This is the body of an air-driven therapy glove for a left hand: it goes round palm and wrist, carries eleven holders for the finger drives, and must stay put when they pull it toward the fingertips with 39 N in all. Measured from the middle of the wrist edge on the back (across toward the thumb, then up), the first holders of index, middle, ring and little finger stand at (18, 66), (-12, 61.5), (-25, 52.5) and (-49, 47.5) mm, each with a second one 17, 23.5, 23.5 and 23.5 mm further along its finger, and three more stand 23.5 mm apart up the thumb's side; each passes two 4.5 mm shoulders, 7.5 mm apart, through the material and leaves 1.5 mm for it. It must suit wrists of 160 to 185 mm, take hook tape anywhere on its outside, and stand sweat, at 20,000 a year.

The wrap must grip different wrists and keep eleven holders in place, so I make it one blank that opens flat. It is 3 mm neoprene with a loop-pile face, which hook tape grips wherever a strap happens to end. A steel-rule die cuts the outline and all 22 holes in one stroke, so the holders' places don't depend on sewing.

The blank starts on the palm, runs round the thumb side and the back, and returns to the palm. At its widest setting the two flaps lap by 32 mm. Thinner wrists take more lap, and the friction of a snug cuff resists the 39 N.

The holes are 4.5 mm, the size of the shoulders, and leave 3 mm of cloth between the two of a pair. The holders squeeze the cloth to half its thickness, which grips it round each hole. The upper corners of the flap ends are rounded at 15 and 25 mm, so that they don't lift. The upper edge steps from finger to finger, 5 mm beyond the centre of each finger's last holder, where the finger backs are sewn on.

The model, in FreeCAD:

```python
"""Wrap, as worn: X runs toward the thumb, Z toward the fingertips, and the back of the hand faces -Y.

The middle of the wrist edge on the back, from which the brief measures, is at X = 0, Z = 48.
"""

import math
import FreeCAD as App
import Part
from FreeCAD import Vector

digit_bases = {
    "thumb": (48.8, 22.5, 87, -4.5, 80, -16),  # it leans and is rolled toward the palm, to meet the index finger's tip
    "middle": (-12.3, 0, 109.5, 2.5, 3, 0),
    "ring": (-24.8, 0, 100.5, 13.5, -3, 0),
    "little": (-49.3, 2.7, 95.5, 15, -10, 0),
}
index_base = (30.8, 3, 5.5)  # beside the middle finger's: across, along, heading
long_gap, short_gap = 23.5, 17  # from holder to holder on the wrap
straight_gaps = {"thumb": [long_gap, long_gap], "index": [short_gap], "middle": [long_gap], "ring": [long_gap], "little": [short_gap]}
clip_w = 15
pin_pitch = 7.5
post_d = 4.5
wrap_t = 3
hook_t = 1.2
cloth_hole_d, seam_y = post_d, 5  # a seam lies this far beyond a holder
knuckle_seams = {"little": (-10, 10), "ring": (-10, 7), "middle": (-8, 10), "index": (-10, 10)}  # their ends on the wrap's edge
thumb_lap = 3
cuff_z = 48
side_top_z, palm_top_z = 96, 108
web_facet = (28, 2.3, 113, -2, 18)
side_facet, palm_facet = (-60, 9.5, 91, 25, -104), (0, 42, 108, 0, 192, -11)  # the palm side tapers to the wrist
wrap_radii = [9, 12, 20, 20, 20, 6, 14]  # from the thumb side of the palm round the back
inner_end_x, outer_end_x, inner_end_r, outer_end_r, ball_x = -24, 8, 15, 25, 30  # the flaps' ends on the palm

X, Y, Z = Vector(1, 0, 0), Vector(0, 1, 0), Vector(0, 0, 1)


def pos(x, y, z):
    return App.Placement(Vector(x, y, z), App.Rotation())


def rot(axis, angle):
    return App.Placement(Vector(0, 0, 0), App.Rotation(axis, angle))


def attitude(x, y, z, heading=0, roll=0, pitch=0):
    """A frame on the glove; with no angles it lies on the back of the hand."""
    return pos(x, y, z) * rot(X, 90) * rot(Z, heading) * rot(X, pitch) * rot(Y, roll)


def holders(digit):
    """The frames of a digit's holders on the wrap, from the base anchor on."""
    if digit == "index":
        across_by, along_by, heading = index_base
        frames = [attitude(*digit_bases["middle"]) * pos(across_by, along_by, 0) * rot(Z, heading)]
    else:
        frames = [attitude(*digit_bases[digit])]
    for gap in straight_gaps[digit]:
        frames.append(frames[-1] * pos(0, gap, 0))
    return frames


stations = {digit: holders(digit) for digit in straight_gaps}
pin_places = [(-pin_pitch / 2, 0), (pin_pitch / 2, 0)]


class Cloth:
    """A flat sheet of thickness t, laid under a row of facets and rolled from each to the next on these mean radii."""

    def __init__(self, facets, radii, t):
        self.t = t
        self.frames, self.rolls = [facets[0] * pos(0, 0, -t / 2)], []
        for facet, radius in zip(facets[1:], radii):
            ahead = self.frames[-1].inverse() * facet * pos(0, 0, -t / 2)
            normal = ahead.Rotation.multVec(Z)
            way, angle = Vector(normal.x, normal.y, 0), math.acos(normal.z)
            start = normal.dot(ahead.Base) / way.Length - radius * math.tan(angle / 2)
            line = rot(Z, math.degrees(math.atan2(way.y, way.x))) * pos(start, 0, 0)
            self.rolls.append((line, radius, radius * angle))
            self.frames.append(self.rolled(len(self.rolls) - 1, radius * angle))

    def rolled(self, k, along):
        """Where the flat sheet lies, this far into roll k."""
        line, radius, _ = self.rolls[k]
        return self.frames[k] * line * pos(0, 0, -radius) * rot(Y, math.degrees(along / radius)) * pos(-along, 0, radius) * line.inverse()

    def flat(self, k, point):
        """A point of facet k in the flat."""
        p = self.frames[k].inverse().multVec(point)
        return p.x, p.y

    def seam(self, k, plane, steps=6):
        """The line, in the flat, in which roll k meets a plane."""
        line, _, length = self.rolls[k]
        normal = plane.Rotation.multVec(Z)
        spots = []
        for along in (length * i / steps for i in range(steps + 1)):
            ruling = self.rolled(k, along) * line * pos(along, 0, 0)
            slide = (plane.Base - ruling.Base).dot(normal) / ruling.Rotation.multVec(Y).dot(normal)
            p = line.multVec(Vector(along, slide, 0))
            spots.append((p.x, p.y))
        return spots

    def place(self, u, v):
        """The frame on the cloth's outer face at a point of the flat."""
        frame = self.frames[0]
        for k, (line, _, length) in enumerate(self.rolls):
            along = line.inverse().multVec(Vector(u, v, 0)).x
            if along > 0:
                frame = self.rolled(k, min(along, length))
            if along < length:
                break
        return frame * pos(u, v, self.t / 2)


def outline(corners):
    """A face through corners (x, y) or (x, y, radius)."""
    points = [Vector(c[0], c[1], 0) for c in corners]
    bends = []
    for i, (x, y, *radius) in enumerate(corners):
        corner = points[i]
        if radius:
            r = radius[0]
            back = (points[i - 1] - corner).normalize()
            ahead = (points[(i + 1) % len(points)] - corner).normalize()
            half = back.getAngle(ahead) / 2
            inward = (back + ahead).normalize()
            reach = r / math.tan(half)
            bends.append((corner + back * reach, corner + inward * (r / math.sin(half) - r), corner + ahead * reach))
        else:
            bends.append((corner, None, corner))
    edges = []
    for (start, middle, end), (following, _, _) in zip(bends, bends[1:] + bends[:1]):
        if middle is not None:
            edges.append(Part.Arc(start, middle, end).toShape())
        edges.append(Part.LineSegment(end, following).toShape())
    return Part.Face(Part.Wire(edges))


def roll_lofts(cloth, k, corners):
    """What lies of a pattern in roll k, lofted through its sections."""
    line, _, length = cloth.rolls[k]
    spots = [line.inverse().multVec(Vector(c[0], c[1], 0)) for c in corners]
    sides = list(zip(spots, spots[1:] + spots[:1]))
    first, last = max(0, min(p.x for p in spots)), min(length, max(p.x for p in spots))
    if last - first < 0.01:
        return []
    sharp = {
        round(b.x, 4)
        for (a, b), (_, c) in zip(sides, sides[1:] + sides[:1])
        if first + 0.05 < b.x < last - 0.05 and math.degrees((b - a).getAngle(c - b)) > 20
    }
    stops = [first, *sorted(sharp), last]

    def section(along):
        cuts = [
            a.y + (b.y - a.y) * (along - a.x) / (b.x - a.x)
            for a, b in sides
            if abs(b.x - a.x) > 1e-3 and min(a.x, b.x) - 1e-4 <= along <= max(a.x, b.x) + 1e-4
        ]
        low, high, half = min(cuts), max(cuts), cloth.t / 2
        frame = cloth.rolled(k, along) * line
        points = [frame.multVec(Vector(along, y, z)) for y, z in ((low, -half), (high, -half), (high, half), (low, half))]
        return Part.makePolygon(points + points[:1])

    return [Part.makeLoft([section(a + (b - a) * i / 6) for i in range(7)], True, False, False, 8) for a, b in zip(stops, stops[1:])]


def draped(cloth, corners, holes):
    """The cut pattern as it lies in the glove."""
    flat, far, spans = outline(corners), 400, []
    beyond = Part.makePlane(2 * far, 2 * far, Vector(-far, -far, 0))
    for k, frame in enumerate(cloth.frames):
        trims = []
        if k > 0:
            line, _, length = cloth.rolls[k - 1]
            trims.append(beyond.transformed((line * pos(length - far, 0, 0)).toMatrix()))
        if k < len(cloth.rolls):
            trims.append(beyond.transformed((cloth.rolls[k][0] * pos(far, 0, 0)).toMatrix()))
        lower = (frame * pos(0, 0, -cloth.t / 2)).toMatrix()
        spans += [f.extrude(Vector(0, 0, cloth.t)).transformed(lower) for f in flat.cut(trims).Faces if f.Area > 0.01]
        if k < len(cloth.rolls):
            spans += roll_lofts(cloth, k, corners)
    sheet = spans[0].fuse(spans[1:], 1e-3).removeSplitter()
    punch = Part.makeCylinder(cloth_hole_d / 2, cloth.t + 2)
    return sheet.cut([punch.transformed((cloth.place(u, v) * pos(0, 0, -cloth.t - 1)).toMatrix()) for u, v in holes])


def across(frame):
    """The plane square to a frame's Y."""
    return frame * rot(X, -90)


def spot(frame, x=0, y=0):
    return frame.multVec(Vector(x, y, 0))


inner_flap = attitude(*palm_facet)
outer_flap = inner_flap * pos(0, 0, hook_t + wrap_t)
back_facets = [stations[digit][0] for digit in ("middle", "ring", "little")]
wrap = Cloth([inner_flap, stations["thumb"][0], attitude(*web_facet), *back_facets, attitude(*side_facet), outer_flap], wrap_radii, wrap_t)
wrap_facet = {"thumb": 1, "index": 3, "middle": 3, "ring": 4, "little": 5}
wrap_seams = {digit: stations[digit][-1] * pos(0, seam_y, 0) for digit in stations}
thumb_seam = wrap_seams["thumb"] * pos(0, -thumb_lap, 0)


def on_palm(flap, x, z):
    """The point of a palm flap at this x and z."""
    origin, normal = flap.Base, flap.Rotation.multVec(Z)
    return Vector(x, origin.y - (normal.x * (x - origin.x) + normal.z * (z - origin.z)) / normal.y, z)


def cuff_line(cloth, z):
    """The line, in the flat, that runs round the wrist at this height."""
    round_wrist = [p for k in range(len(cloth.rolls)) for p in cloth.seam(k, pos(0, 0, z), 6 if cloth.rolls[k][2] > 8 else 1)]
    return [cloth.flat(0, on_palm(inner_flap, inner_end_x, z)), *round_wrist, cloth.flat(7, on_palm(outer_flap, outer_end_x, z))]


def wrap_pattern():
    knuckles = [wrap.flat(wrap_facet[digit], spot(wrap_seams[digit], x)) for digit, ends in knuckle_seams.items() for x in ends]
    top = [
        (*wrap.flat(7, on_palm(outer_flap, outer_end_x, palm_top_z)), outer_end_r),
        wrap.seam(6, pos(0, 0, palm_top_z))[-1],
        wrap.seam(5, pos(0, 0, side_top_z))[-1],
        *knuckles,
        *wrap.seam(1, across(thumb_seam))[::-1],
        wrap.flat(1, spot(wrap_seams["thumb"], -clip_w / 2)),
        *wrap.seam(0, across(wrap_seams["thumb"]))[::-1],
        wrap.flat(0, on_palm(inner_flap, ball_x, palm_top_z)),
        (*wrap.flat(0, on_palm(inner_flap, inner_end_x, palm_top_z)), inner_end_r),
    ]
    holes = [wrap.flat(wrap_facet[digit], spot(frame, *pin)) for digit in stations for frame in stations[digit] for pin in pin_places]
    return wrap, cuff_line(wrap, cuff_z) + top, holes


pattern = wrap_pattern()

result = draped(*pattern)
Part.show(result)
```
